- Front half of the hollow, fixed left arm of a 34 g flying robot toy. It closes against a back half.
- Datum: x from the toy's middle, z from its soles, depth from the plane where the halves meet.
- Chest: a 2.9 mm boss runs fore and aft at x 14.8, z 66. This half may take 1.5 mm of its length. The arm leaves the trunk through a slot 8.2 mm high.
- Fist: an upright 3.4 mm peg, its axis in the joint plane at x 25.6, from z 39.5 to 47.3. Its wrist stands about 6.5 mm forward of the peg, up to z 43.5.
- Shoulder plate: a peg 3.8 mm deep and 5 mm wide, centred on the joint plane, ends at x 25.5, z 72.1, and rises outward at 35°.
- Falls of 1.5 m, about 0.5 J for the whole toy. Indoors.
- Every tenth of a gram counts. Tools open in a straight line.
- 200,000 a year.

The arm has to be light, hollow and closed round two pegs, so this half is an open shell that draws straight forward off its core. I mould it in HIPS with 0.8 mm walls and 1° of draft; HIPS takes solvent cement, which joins the halves and holds both pegs.

A tab 1.5 mm thick reaches inward to the chest boss, with a 3.1 mm hole. It widens to 8 mm where it passes the slot, so the arm cannot turn on the boss.

Two 0.9 mm ribs at z 44.6 and 46.8 carry half-round seats for the fist's peg. The cuff is only about 6.3 mm deep outside, less than the wrist needs, so its front is cut open. A box-shaped seat, 0.06 mm clear of the shoulder peg's front face, sets that plate's angle.

One pin, 1 mm at its tip and 1.5 mm high, locates the back half. Raised rims and ribs of 0.25 to 0.3 mm give the armour.

CAD program (CadQuery, mm):

```python
"""Left arm front."""

import math
import cadquery as cq

LIMB_WALL = 0.8
DRAFT = 1
SHUT_OFF = 3.5  # lean of a window where the mould's halves meet
PLAY = 0.2
ARM_Y = 1.5
UPPER_ARM = [(58.8, 22.2, 31.4, 4, 6.2, 3), (61, 20.8, 31.6, 4.8, 6.6, 2.8), (65, 19.6, 30.6, 5.4, 6.4, 2.6), (70, 19.5, 29, 5.6, 5.6, 2.5), (73, 19.5, 27, 4.6, 4.6, 2.4), (75, 20.2, 24.4, 2.6, 2.6, 2.2)]
ELBOW = [(52.5, 23.4, 31.4, 3.2, 5.4, 3), (56.5, 23, 31.9, 3.5, 5.7, 3), (61.5, 22.8, 30.2, 3.1, 5.2, 3)]
FOREARM = [(38, 22.6, 30.4, 5.2, 3.6, 3), (41.5, 22, 31.5, 6.3, 5.6, 3.2), (45, 21.8, 32, 6.7, 7.6, 3.2), (50, 22, 32.2, 6.4, 8.3, 3.2), (53.5, 22.5, 32, 5.1, 7.6, 3), (55.5, 23.8, 30.8, 2.6, 4.8, 2.8)]
GUARD = [(41.3, 28, 32.2, 3, 4.4, 3), (43, 27.5, 33.3, 4.4, 6, 3.5), (49, 27.5, 33.5, 4.5, 6.6, 3.5), (53.5, 27.5, 33.3, 3.9, 6.4, 3.5), (55.9, 28, 32.3, 2.4, 4.6, 3)]
CUFF_NOTCH = [(23.4, 36), (29.4, 36), (29, 42), (27.6, 44), (24.8, 44), (23.6, 42)]
CUFF_RIMS = [[(22.7, 40), (22.8, 43), (24.4, 45.3), (27.6, 45.3), (28.7, 44.1), (30.6, 46.1), (31, 45.4), (29.3, 43.4), (30, 42.2), (30.2, 40)]]
ELBOW_RIB, GUARD_RIB = [[(25.4, 54), (26.2, 54), (25.2, 59.4), (24.4, 59.4)]], [[(31.8, 43.6), (32.4, 43.6), (32.4, 53.6), (31.8, 53.6)]]
WRIST_X = 25.6
WRIST_RIBS, WRIST_RIB_T, WRIST_PEG_D, WRIST_PEG_FOOT, WRIST_PEG_TOP = (44.6, 46.8), 0.9, 3.4, 39.5, 47.3
SHOULDER_AT, SHOULDER_LEAN = (30, 0, 61.8), 35
SHOULDER_PEG_AT = 11
SHOULDER_PEG = (3.8, 5)
SHOULDER_PEG_END = 2.2
BOSS_D = 2.9
CHEST_SCREW = (14.8, 66)
TAB_R, TAB_LENGTH, TAB_H = 2.5, 6.6, 8  # of the arms
SPIGOT_HOLE_D = BOSS_D + PLAY
PIN_D, PIN_LENGTH = 1.1, 1.5
ARM_PINS = [(26, 63)]


def profile(rows, count=120):
    """Rows at even steps, on curves that pass through the given ones and never overshoot them."""
    steps = [math.hypot(b[0] - a[0], max(abs(v - u) for u, v in zip(a[1:5], b[1:5]))) for a, b in zip(rows, rows[1:])]
    rates = [[(v - u) / h for u, v in zip(a, b)] for a, b, h in zip(rows, rows[1:], steps)]
    slopes = [rates[0], *([2 * p * q / (p + q) if p * q > 0 else 0 for p, q in zip(a, b)] for a, b in zip(rates, rates[1:])), rates[-1]]
    run, out = [0], []
    for step in steps:
        run.append(run[-1] + step)
    for i in range(count + 1):
        at = run[-1] * i / count
        k = min(sum(r <= at for r in run), len(steps)) - 1
        t, h = (at - run[k]) / steps[k], steps[k]
        out.append([(1 + 2 * t) * (1 - t) ** 2 * a + t * (1 - t) ** 2 * h * p + t * t * (3 - 2 * t) * b + t * t * (t - 1) * h * q for a, b, p, q in zip(rows[k], rows[k + 1], slopes[k], slopes[k + 1])])
    return out


def arch(z, x0, x1, depth, fullness, tilt):
    """Half a section: it leaves the parting face with draft and rises to its depth."""
    lean, points = min(depth * math.tan(math.radians(2 * DRAFT)), (x1 - x0) / 6), []
    for k in range(13):
        c, s = math.cos(k * math.pi / 12), math.sin(k * math.pi / 12) if 0 < k < 12 else 0
        size = (abs(c) ** fullness + s ** fullness) ** (1 / fullness)
        c, s = c / size, s / size
        points.append(cq.Vector((x0 + x1) / 2 + ((x1 - x0) / 2 - lean * s) * c, -depth * s, z + tilt * depth * s))
    ways = [cq.Vector(-lean, -way * depth, way * tilt * depth) * (math.pi / 12) for way in (1, -1)]
    return cq.Edge.makeSpline(points, tangents=ways, parameters=list(range(13)), scale=False)


def inner_fullness(fullness, outer, inner):
    """A room is squarer than its body, so that the wall is no thicker in the corners; each is given by half width and depth."""
    (a, b), (c, d) = outer, inner
    corner = (2 * a * b * 2 ** (-1 / fullness) - math.hypot((a - c) * b, (b - d) * a)) / (c * b + d * a)
    return min(max(fullness, -math.log(2) / math.log(min(corner, 0.9))), 1.2 * fullness)


def body(rows, wall=0):
    """The front half of a sculpted body; with wall, the room inside it, or, if negative, the body grown so much."""
    fine = profile(rows)
    low, high, arches = fine[0][0], fine[-1][0], []
    for row in fine[::10]:
        share = (row[0] - low) / (high - low)
        z, sizes = row[0] + wall * (1 - 2 * share), [-row[1], row[2], row[3]]
        if wall:
            near = [(r, math.sqrt(max(wall ** 2 - (r[0] - z) ** 2, 0))) for r in fine if abs(r[0] - z) <= abs(wall) + 1e-6]
            sizes = [min(way * r[i] - d for r, d in near) if wall > 0 else max(way * r[i] + d for r, d in near) for i, way in ((1, -1), (2, 1), (3, 1))]
        tilt = math.tan(math.radians(DRAFT)) * (1 - 2 * share)
        half = (sizes[0] + sizes[1]) / 2
        fullness = inner_fullness(row[5], (half + wall, sizes[2] + wall), (half, sizes[2])) if wall > 0 else row[5]
        arches.append(cq.Wire.assembleEdges([arch(z, -sizes[0], sizes[1], sizes[2], fullness, tilt)]))
    hide = next(f for f in cq.Solid.makeLoft(arches).Faces() if f.geomType() == "BSPLINE")
    rails, mouths = [[e for e in hide.Edges() if (abs(e.positionAt(0.5).y) < 1e-3) == flat] for flat in (True, False)]
    chords = [cq.Edge.makeLine(e.positionAt(0), e.positionAt(1)) for e in mouths]
    outlines = [rails + chords, *([e, c] for e, c in zip(mouths, chords))]
    flats = [cq.Face.makeFromWires(cq.Wire.assembleEdges(edges)) for edges in outlines]
    return cq.Solid.makeSolid(cq.Shell.makeShell([hide, *flats]))


def prism(outline, wide_y, narrow_y, draft=DRAFT, true_y=None):
    """An outline (x, z) drawn along y with draft; it has its size at true_y."""
    corners = [cq.Vector(x, 0, z) for x, z in outline]
    edges = list(zip(corners, corners[1:] + corners[:1]))
    turn = sum((a.cross(b) for a, b in edges), cq.Vector()).normalized()
    normals = [(b - a).cross(turn).normalized() for a, b in edges]
    mitres = [(n + m) * (1 / (1 + n.dot(m))) for n, m in zip(normals, normals[-1:] + normals)]
    slope = math.tan(math.radians(draft)) * math.copysign(1, wide_y - narrow_y)
    wide, narrow = [[c + m * (slope * (y - (wide_y if true_y is None else true_y))) + cq.Vector(0, y, 0) for c, m in zip(corners, mitres)] for y in (wide_y, narrow_y)]
    rings = [wide, narrow, *([wide[k - 1], wide[k], narrow[k], narrow[k - 1]] for k in range(len(wide)))]
    return cq.Solid.makeSolid(cq.Shell.makeShell([cq.Face.makeFromWires(cq.Wire.makePolygon(ring, close=True)) for ring in rings]))


def post(at, d, wide_y, narrow_y, draft=0.6):
    """A round post or core pin along y at (x, z), d across at its narrow end."""
    length = abs(narrow_y - wide_y)
    wide = d + 2 * length * math.tan(math.radians(draft))
    return cq.Solid.makeCone(wide / 2, d / 2, length, cq.Vector(at[0], wide_y, at[1]), cq.Vector(0, math.copysign(1, narrow_y - wide_y), 0))


def rectangle(x, z, w, h):
    return [(x - w / 2, z - h / 2), (x + w / 2, z - h / 2), (x + w / 2, z + h / 2), (x - w / 2, z + h / 2)]


def relief(rows, rise, outlines, foot):
    """Plates that stand by rise on a body; their edges reach down to the depth foot."""
    grown = body(rows, -rise)
    top = max(r[3] for r in rows) + 2
    return [s for outline in outlines for s in grown.intersect(prism(outline, -foot, -top, true_y=-(foot + top) / 2)).Solids()]


SHOULDER_PLACE = cq.Location(cq.Vector(*SHOULDER_AT), cq.Vector(0, 1, 0), -SHOULDER_LEAN)


def along_shoulder_peg(width, low, high):
    """An outline (x, z) in the arm, between two heights on the shoulder plate's peg."""
    corners = [(SHOULDER_PLACE * cq.Location(cq.Vector(h, 0, SHOULDER_PEG_AT + way * width / 2))).toTuple()[0] for h, way in ((low, -1), (high, -1), (high, 1), (low, 1))]
    return [(x, z) for x, _, z in corners]


def limb(wall=0):
    """The sculpted bodies of the arm, or the rooms in them, as one."""
    bodies = cq.Workplane(obj=body(UPPER_ARM, wall))
    for rows in (ELBOW, FOREARM, GUARD):
        bodies = bodies.union(body(rows, wall))
    return bodies


seat = along_shoulder_peg(SHOULDER_PEG[1] + 1.8, SHOULDER_PEG_END - LIMB_WALL, SHOULDER_PEG_END + 3)
pocket = along_shoulder_peg(SHOULDER_PEG[1] - 0.2, SHOULDER_PEG_END + 0.2, SHOULDER_PEG_END + 4)

# The room in the arm, less the ribs, the pins' posts and the seat of the shoulder peg
room = limb(LIMB_WALL)
for z in WRIST_RIBS:
    room = room.cut(prism(rectangle(WRIST_X, z, WRIST_PEG_D + 1, WRIST_RIB_T), 0.5, -10, draft=-0.6))
for at in ARM_PINS:
    room = room.cut(post(at, PIN_D + 0.6, -10, 0.5))
room = room.cut(cq.Workplane(obj=prism(seat, 0.5, -10, draft=-0.6)).cut(prism(pocket, 1, -11, draft=0.6, true_y=0)))

# The arm's outside, with its reliefs
arm = limb().union(prism(seat, 0, -(SHOULDER_PEG[0] / 2 + 0.9)))
for plate in relief(FOREARM, 0.3, CUFF_RIMS, 2) + relief(ELBOW, 0.3, ELBOW_RIB, 2) + relief(GUARD, 0.25, GUARD_RIB, 2):
    arm = arm.union(plate)

# The tab for the chest screw
half = [(-TAB_R / 2, TAB_R * 0.8), (TAB_R, TAB_H / 2), (TAB_LENGTH, TAB_H / 2)]
tab = (
    cq.Workplane("XZ")
    .center(*CHEST_SCREW)
    .circle(TAB_R)
    .extrude(ARM_Y)
    .polyline([(x, -z) for x, z in half] + half[::-1])
    .close()
    .extrude(ARM_Y)
)
arm = arm.union(tab).cut(room)

# Seats of the two pegs
wrist_seat = cq.Workplane("XY", origin=(WRIST_X, 0, WRIST_PEG_FOOT)).circle(WRIST_PEG_D / 2 + 0.03).extrude(WRIST_PEG_TOP - WRIST_PEG_FOOT)
shoulder_seat = prism(along_shoulder_peg(SHOULDER_PEG[1] + 0.2, SHOULDER_PEG_END, SHOULDER_PEG_END + 4), 0.5, -(SHOULDER_PEG[0] / 2 + 0.06), draft=0)
arm = arm.cut(wrist_seat).cut(shoulder_seat)

# Windows
spigot_hole = cq.Workplane("XZ").center(*CHEST_SCREW).circle(SPIGOT_HOLE_D / 2).extrude(3)
arm = arm.cut(spigot_hole).cut(prism(CUFF_NOTCH, -9, 0, draft=SHUT_OFF, true_y=0))

# Locating pins that stand out of the front half
for at in ARM_PINS:
    arm = arm.union(post(at, PIN_D - 0.1, -0.5, PIN_LENGTH, draft=2))

result = arm
```
